Small pulleys lead the drive cords inside a robot hand, and we need 110 of them a year, all alike. Each runs on two ball bearings, 2 x 5 x 1.5 mm, set side by side on a fixed 2 mm pin, between seats that stand at least 3.2 mm apart and touch only the inner rings. The cord is 0.6 mm thick, and its centreline must run at a radius of 3.3 mm, midway between the two bearings. At the worst place it turns through 39.5° under 117 N, which puts about 80 N on the pulley. There it leaves toward an eyelet 9.2 mm on and 1.6 mm to one side. The next pulley's axis can be as near as 8 mm where the two are parallel. One pair stands crossed at right angles: the axes pass 6.5 mm apart, and each pulley's middle lies 3.3 mm along its own axis from that crossing. The pulley turns back and forth, indoors and dry.

With 80 N on a ring this small, the groove and the bearing seat must run true to each other, so the pulley is turned from bar. Brass C360 cuts cleanly at this size.

The ring is 3.0 mm wide, flush with the pair of bearings and clear of the seats. The groove lies in the middle, so a cord that runs straight puts 40 N on each bearing. But toward the eyelet the cord also pulls sideways with 20 N, at a radius of 3.3 mm. Over the 1.5 mm between the bearings' middles this adds 44 N to the one on the eyelet's side, which then takes up to 84 N, and the other hardly any. That is over the static rating of a bearing this size, about 50 N, though under the double that is accepted where a bearing turns slowly and may run a little rough. Expect that roughness in time; only an eyelet in line with the groove would let the two share the load evenly. The bore is 4.99 mm, a light press on the 5 mm outer rings, with a 0.15 mm lead on one side to start them.

For a cord centreline at 3.3 mm, the groove's floor has a radius of 3.0 mm. That leaves 0.5 mm of brass over the bearings. The groove is 0.8 mm wide, so the cord lies in it without wedging, with 0.1 mm to spare on each side. But toward the eyelet the cord leaves at up to 10°, and shifts 0.25 mm sideways before it is clear of the rim, so it bears on the groove's edge. Left sharp, that edge could cut the cord, so both edges of the groove are rounded to a radius of 0.5 mm. The rim is 7.2 mm across, level with the top of the cord, and clears a parallel neighbour 8 mm away by 0.8 mm, and the crossed one by 0.2 mm.

CAD program (FreeCAD, mm):

```python
"""Guide pulley."""

import FreeCAD as App
import Part
from FreeCAD import Vector

BEARING_PRESS = 0.01
TENDON_D = 0.6
BEARING_D, BEARING_W, BEARING_ROWS = 5, 1.5, 2  # 682; two side by side share the pulley's load
PULLEY_R, PULLEY_RIM, PULLEY_GROOVE, PULLEY_LEAD = 3.3, 0.3, 0.8, 0.15  # radii are to the middle of the tendon
GROOVE_ROUND = 0.5  # on both edges of the groove, as the tendon leaves up to 10 degrees sideways


def turned(profile):
    """A profile of (radius, z), revolved about z."""
    points = [Vector(x, 0, z) for x, z in profile]
    face = Part.Face(Part.makePolygon(points + points[:1]))
    return face.revolve(Vector(0, 0, 0), Vector(0, 0, 1), 360)


r = PULLEY_R

bore, half = (BEARING_D - BEARING_PRESS) / 2, BEARING_ROWS * BEARING_W / 2
rim, root, flank = r + PULLEY_RIM, r - TENDON_D / 2, PULLEY_GROOVE / 2
pulley = turned([(bore, PULLEY_LEAD - half), (bore + PULLEY_LEAD, -half), (rim, -half), (rim, -flank), (root, -flank), (root, flank), (rim, flank), (rim, half), (bore, half)])
groove_edges = [e for e in pulley.Edges if isinstance(e.Curve, Part.Circle) and e.Curve.Radius > r and abs(e.CenterOfMass.z) < PULLEY_GROOVE]
pulley = pulley.makeFillet(GROOVE_ROUND, groove_edges)

result = pulley
Part.show(result)
```
